Closing the gear side of a rover's small gearmotor, this cover also fixes it in the rover's side wall and steadies the output shaft. Heights count from the seam with the 22.8 x 12.3 mm case below, whose lugs locate in a room of 20.7 x 10.2 mm: the wall's inner face is at 3.6 mm, with a 23.5 x 13 mm window and M2 screws 28 mm apart that react 0.147 N m; four 1.4 mm tapping screws, 9.6 and 4.25 mm off the centre lines, end at 4.8 mm; a fixed 1 mm pin in the centre ends at 11.1 mm, with a 4.1 mm pinion round it; the 5 mm shaft, 5.4 mm along from it, has an 8.2 mm gear up to 9.7 mm and brings 5 N from the wheel, whose hub turns at 12.1 mm, and part of a 44 N tooth load when a pupil holds the wheel still. Gears up to 9.1 mm across fill the room below, pupils drop the rover, and 8,000 covers are needed a year.

One moulding can close, mount and bear, so I mould it in polycarbonate, which is tough enough for ears that take the knocks. The walls are 1.05 mm, and the mould parts under the ears, with 0.6 degrees of draft both ways.

The ears are 2.5 mm thick and lie against the inside of the wall, and the body stands out through the window. From sharp inside corners between ears and body even polycarbonate would crack when the rover is dropped, so these corners have a radius of 0.3 mm above and below the ears, which fits the window's gap of 0.35 mm at each end. The ears run on along the body's sides as a rim 0.5 mm wide, so that the radius goes right round the body's corners too.

The main roof stays low, 7.4 mm above the seam. Only a round turret of 11.6 mm over the output gear, with a small lobe over the centre pinion, rises to 11.8 mm, which leaves 0.3 mm to the wheel's hub. The turret's end has a plain bore of 5.1 mm, 1.8 mm long; 5 N in running needs no separate bush, and the tooth load comes only at standstill. A blind hole beside it holds the centre pin's end, so the pin is supported at both ends. Corner bosses of about 3 mm give the tapping screws 4.8 mm of grip.

The part in build123d (millimetres):

```python
"""Gear cover; z = 0 lies 14.4 mm below the seam, and x runs from the centre pin toward the output shaft."""

import math
from build123d import *

DRAFT = 0.6
SLOPE = math.tan(math.radians(DRAFT))
M2_CLEAR = 2.2
LEAD_IN = 0.3
EAR_PITCH = 28
CASE_L, CASE_W, CASE_R, CASE_WALL, CASE_EDGE = 22.8, 12.3, 0.8, 1.05, 0.3
CASE_SEAM = 14.4
COVER_TOP = 21.8
TURRET_TOP = 26.2
EAR_SPAN, EAR_Z, EAR_T, EAR_SLIT = 32.3, 15.5, 2.5, 1.1
EAR_RIM, EAR_ROOT_R = 0.5, 0.3  # the ears run on as a rim along the body's sides, so that the radius at their root goes right round
TURRET_D = 11.6
TURRET_LOBE_D = 6.6
JOURNAL_D = 5
JOURNAL_PLAY = 0.1
TIE_XY = (9.6, 4.25)
TIE_L = 18
TIE_PILOT = 1.15
TIE_SEAT_Z = 1.2
TIE_BOSS_D = 3.2
MIDDLE_PIN = 1
MIDDLE_FOOT = 11.5
PIN_L = 14
PIN_PLAY = 0.01
THRUST_SEAT_H = 0.25
STAGES = [(0.2, 10, 44), (0.2, 14, 40), (0.3, 10, 26), (0.4, 8, 19)]
WHEEL_FACES, WHEEL_GAP, END_PLAY = [1, 1.2, 2.1, 4.2], 0.3, 0.05
WHEEL_ZS = [CASE_SEAM + THRUST_SEAT_H + END_PLAY + WHEEL_GAP * k + sum(WHEEL_FACES[:k]) for k in range(4)]
GEARS_TOP = WHEEL_ZS[3] + WHEEL_FACES[3] + WHEEL_GAP
OUTPUT_X = STAGES[3][0] * sum(STAGES[3][1:]) / 2
UP = (Align.CENTER, Align.CENTER, Align.MIN)
SIDES = (1, -1)


def corners(x, y):
    return [(sx * x, sy * y) for sx in SIDES for sy in SIDES]


def outline(points, plane=Plane.XY):
    """A polygon on a plane; a third number rounds that corner."""
    with BuildSketch(plane) as shape:
        with BuildLine():
            Polyline([p[:2] for p in points], close=True)
        make_face()
        for x, y, radius in (p for p in points if len(p) > 2):
            fillet(shape.vertices().sort_by_distance((x, y, 0))[0], radius)
    return shape.sketch


def drafted(length, width, z0, z1, at=(0, 0), radius=0):
    """A block that has its size at z0 and narrows toward z1 by the draft."""
    with BuildPart() as block:
        with BuildSketch(Plane((*at, z0), x_dir=(1, 0, 0), z_dir=(0, 0, z1 - z0))):
            RectangleRounded(length, width, radius) if radius else Rectangle(length, width)
        extrude(amount=abs(z1 - z0), taper=DRAFT)
    return block.part


def post(diameter, z0, z1, at=(0, 0)):
    """A round boss that has its size at z0 and narrows toward z1 by the draft."""
    with BuildPart() as boss:
        with Locations(Plane((*at, z0), x_dir=(1, 0, 0), z_dir=(0, 0, z1 - z0))):
            Cone(diameter / 2, diameter / 2 - SLOPE * abs(z1 - z0), abs(z1 - z0), align=UP)
    return boss.part


def bore(diameter, mouth, end, at=(0, 0)):
    """A hole from z = mouth to z = end, with a lead-in at its mouth."""
    radius, depth = diameter / 2, abs(end - mouth)
    with BuildPart() as hole:
        revolve(outline([(0, 0), (radius + LEAD_IN, 0), (radius, LEAD_IN), (radius, depth), (0, depth)], Plane.XZ), Axis.Z)
    return Plane((*at, mouth), x_dir=(1, 0, 0), z_dir=(0, 0, end - mouth)) * hole.part


def case_room(z0, z1, wall=CASE_WALL):
    return drafted(CASE_L - 2 * wall, CASE_W - 2 * wall, z0, z1, radius=CASE_R / 2)


ceiling, turret = COVER_TOP - CASE_WALL, (OUTPUT_X, 0)
with BuildPart() as room:  # the gears' room, less the bosses for the screws
    add(case_room(CASE_SEAM, ceiling))
    add(post(TURRET_D - 2 * CASE_WALL, ceiling, GEARS_TOP, turret))
    add(post(TURRET_LOBE_D - 2 * CASE_WALL, ceiling, GEARS_TOP))
    for x, y in corners(*TIE_XY):
        add(post(TIE_BOSS_D, GEARS_TOP, CASE_SEAM, (x, y)), mode=Mode.SUBTRACT)
with BuildPart() as cover:
    add(drafted(CASE_L, CASE_W, EAR_Z, COVER_TOP, radius=CASE_R))
    add(drafted(CASE_L, CASE_W, EAR_Z, CASE_SEAM, radius=CASE_R))
    add(drafted(EAR_SPAN, CASE_W + 2 * EAR_RIM, EAR_Z, EAR_Z + EAR_T, radius=CASE_R))
    # The inside corners above and below the ears are round, since polycarbonate cracks from sharp ones
    roots = [e for e in cover.edges() if abs(e.center().X) < CASE_L / 2 + 0.1 and abs(e.center().Y) < CASE_W / 2 + 0.1 and min(abs(e.center().Z - EAR_Z), abs(e.center().Z - EAR_Z - EAR_T)) < 0.01]
    fillet(roots, EAR_ROOT_R)
    add(post(TURRET_D, COVER_TOP, TURRET_TOP, turret))
    add(post(TURRET_LOBE_D, COVER_TOP, TURRET_TOP))
    fillet(cover.edges().group_by(Axis.Z)[-1], CASE_EDGE)
    add(room.part, mode=Mode.SUBTRACT)
    with BuildSketch(Plane.XY.offset(EAR_Z)):
        with PolarLocations(EAR_PITCH / 2, 2):
            Circle(M2_CLEAR / 2)
            Rectangle(EAR_SPAN - EAR_PITCH, EAR_SLIT, align=(Align.MIN, Align.CENTER))
    extrude(amount=EAR_T, mode=Mode.SUBTRACT)
    for at in corners(*TIE_XY):
        add(post(TIE_PILOT, CASE_SEAM, TIE_SEAT_Z + TIE_L + 0.8, at), mode=Mode.SUBTRACT)
    add(bore(MIDDLE_PIN + PIN_PLAY, GEARS_TOP, MIDDLE_FOOT + PIN_L + END_PLAY), mode=Mode.SUBTRACT)
    add(bore(JOURNAL_D + JOURNAL_PLAY, GEARS_TOP, TURRET_TOP, turret), mode=Mode.SUBTRACT)

result = cover.part
```
